- Yearly need: 200.
- This plate closes the top of a pedestal column and is the face on which a robot's base is bolted and located.
- Datum: column axis; x and y level.
- Column below, welded on: 300 mm square outside, 8 mm wall, 30 mm outer corner radius.
- Robot base above: feet within 350 × 350 mm, four M16 screws at (±150, ±150) that reach 17 mm below the mating face.
- Two 10 mm dowels at (±123, -157), pressed in 15 mm deep.
- Worst load, when the arm hits a stop: 8.2 kN m of tilt, or 6.7 kN m of twist.
- The robot may be taken off and put back on site.

The base's screws need thread in this plate, and its position must survive welding. I use S235, with only the outline and the middle opening laser-cut. The M16 threads and the dowel holes are made from the solid after welding, so distortion does not move them.

At 20 mm thick, the plate takes the screws' full 17 mm, just over one diameter. A tilting blow pulls about 8.2 / (2 × 0.325) = 12.6 kN on each of two screws.

The screws stand outside the column's rounded corners, with 4.4 mm between thread and tube, so they never meet the wall. A usual 7 mm fillet weld would run into a 14 mm pilot, whose edge is 12.4 - 7 = 5.4 mm from the tube, so there are no pilots here. Each finished thread cuts about 11 mm of the weld's toe, and its screw ends 3 mm above it. The overhang from tube to screw is only 12 mm, so the plate sees little bending there.

The dowel holes are 0.03 mm under size to grip the pins. Their edge is only 2 mm from the tube, where its fillet weld would run into a pilot, so they are drilled and reamed from the solid after welding. Each cuts about 10 mm of the weld's toe, out of some 1150 mm all round; the pins sit in the 15 mm above and never reach it. The outline is 350 mm square, flush with the base's feet, with 15 mm corners. A 120 mm opening lies in the middle.

The part in CadQuery (millimetres):

```python
"""Top plate."""

import cadquery as cq

TOP_W, TOP_T, TOP_R = 350, 20, 15
TOP_HOLE = 120
FOOT_BOLTS = 300
DOWEL_GRIP = 0.03
BASE_DOWELS = [(123, -157), (-123, -157)]
BASE_DOWEL_D = 10


def make_top_plate():
    return (
        cq.Workplane("XY")
        .rect(TOP_W, TOP_W)
        .extrude(TOP_T)
        .edges("|Z")
        .fillet(TOP_R)
        .cut(cq.Workplane("XY").circle(TOP_HOLE / 2).extrude(TOP_T))
        .cut(cq.Workplane("XY").rarray(FOOT_BOLTS, FOOT_BOLTS, 2, 2).circle(16 / 2).extrude(TOP_T))
        .cut(cq.Workplane("XY").pushPoints(BASE_DOWELS).circle((BASE_DOWEL_D - DOWEL_GRIP) / 2).extrude(TOP_T))
    )


result = make_top_plate()
```
